On the carriage's right side the legs and guide blocks are open to fingers and chips. Cover them, along the side and round both corners.

Heights are from the floor, the rest from the carriage's middle. The plate you fix to is 40 mm thick with its top at 470 mm; its side is at 528 and its ends at ±490, with 6 mm corner radii. These edges are flame-cut and can wander by 1 mm. Legs reach out to 526 mm. Guide blocks hang down to 314 mm. At the track's ends, fixed buffers strike the plate's ends as far out as 462 mm, and they must reach bare steel.

Inside the plate's edge, legs are bolted at 0 and ±400 mm: a dowel on each of those lines and screws 33 mm either side. Don't drill into them. We need 60 a year.

One folded U covers the side and both corners with no joints: 3 mm DC01, laser-cut, two bends, powder-coated.

It hangs from the plate's top edge and is 160 mm deep, so its lower edge at 310 mm lies just below the guide blocks. The end flaps turn in to 470 mm, 8 mm short of the buffers. The inside bend radius is 3.75 mm, smaller than the plate's corner, so the corners don't hold the sheet off side and ends. The U is folded 983 mm wide inside: a plate cut 1 mm over at each end is 982 mm long, and a U of just the nominal 980 mm couldn't lie flat on it. On a plate of nominal length each flap stands 1.5 mm off until its screw draws it in. A side that is 1 mm out shifts the flaps by as much, and round 6.6 mm holes give only 0.3 mm, so the flaps have level slots, 6.6 by 9 mm, which give 1.5 mm each way.

Four M6 screws hold the side, 256 mm apart. The outer ones come at ±384, between a leg's screw at 367 and its dowel at 400; the inner ones at ±128 miss the legs' screws and dowels. One more holds each flap. Cut edges are broken 0.5 mm, as people brush past them.

CAD program (build123d, mm):

```python
"""Right skirt. From the carriage's middle, X runs along the track and Z outwards; Y is up from the screws, which lie 452 mm above the floor."""

import math
from build123d import *

EDGE_BREAK = 0.5
CARRIAGE_L = 980
CARRIAGE_RIGHT = 528
CARRIAGE_LEFT = -700
CARRIAGE_TOP = 470
SKIRT_T, SKIRT_Z, SKIRT_IN, SKIRT_SCREW_Z = 3, 310, 470, 452
SKIRT_H = CARRIAGE_TOP - SKIRT_Z
SKIRT_PLAY, SKIRT_SLOT = 3, 9  # the plate's edges wander by 1: the U is folded so much wider than the plate is long, and its flaps, drawn in by their screws, have slots of this length
SKIRT_PITCH = 256  # M6; the outer ones lie between a leg's screw and its dowel; the -1 entries below are for the left side's skirt, a part of its own
SKIRT_SIDE_YS = {1: [(k - 1.5) * SKIRT_PITCH for k in range(4)], -1: [-1.5 * SKIRT_PITCH, -0.5 * SKIRT_PITCH, 30, 1.5 * SKIRT_PITCH]}
SKIRT_END_XS = {1: (495,), -1: (495, 675)}
SKIRT_REACH = {1: CARRIAGE_RIGHT, -1: -CARRIAGE_LEFT}
CLEAR = {4: 4.5, 5: 5.5, 6: 6.6, 8: 9, 10: 11, 12: 13.5, 16: 17.5, 20: 22, 24: 26}


def bend_radius(thickness):
    return thickness * (1 if thickness < 3 else 1.25)


def folded(path, thickness):
    """The section of a sheet that is folded square along a centre line, in the XZ plane."""
    points = [Vector(*p) for p in path]
    normals = [Vector(a.Y - b.Y, b.X - a.X).normalized() * (thickness / 2) for a, b in zip(points, points[1:])]
    shifts = [normals[0], *(a + b for a, b in zip(normals, normals[1:])), normals[-1]]
    left, right = ([p + s * side for p, s in zip(points, shifts)] for side in (1, -1))
    with BuildSketch(Plane.XZ) as section:
        Polygon(*right, *left[::-1], align=None)
        for k in range(1, len(points) - 1):
            inner, outer = (left, right) if normals[k - 1].cross(normals[k]).Z > 0 else (right, left)
            fillet(section.vertices().sort_by_distance(inner[k])[0], bend_radius(thickness))
            fillet(section.vertices().sort_by_distance(outer[k])[0], bend_radius(thickness) + thickness)
    return section.sketch


def cut_edges(sheet, path, thickness):
    """The edges that the laser leaves round a folded section that runs along Y."""
    ends = sheet.edges().filter_by(Plane.XZ)
    return ends + [e for e in sheet.edges().filter_by(Axis.Y) if any(math.dist((e.center().X, e.center().Z), tip) < thickness for tip in (path[0], path[-1]))]


def skirt_path(side):
    reach, half = SKIRT_REACH[side] + SKIRT_T / 2, (CARRIAGE_L + SKIRT_PLAY + SKIRT_T) / 2
    return [(-half, SKIRT_IN), (-half, reach), (half, reach), (half, SKIRT_IN)]


side = 1

with BuildPart() as cover:
    extrude(folded(skirt_path(side), SKIRT_T).moved(Pos(0, CARRIAGE_TOP - SKIRT_SCREW_Z, 0)), amount=SKIRT_H, dir=(0, -1, 0))
    chamfer(cut_edges(cover, skirt_path(side), SKIRT_T), EDGE_BREAK)
    with Locations(*[(side * y, 0) for y in SKIRT_SIDE_YS[side]]):
        Cylinder(CLEAR[6] / 2, 2 * CARRIAGE_L, mode=Mode.SUBTRACT)
    with BuildSketch(Plane.YZ):  # level slots through both flaps
        with Locations(*[(0, x) for x in SKIRT_END_XS[side]]):
            SlotOverall(SKIRT_SLOT, CLEAR[6], rotation=90)
    extrude(amount=CARRIAGE_L, both=True, mode=Mode.SUBTRACT)

result = cover.part
```
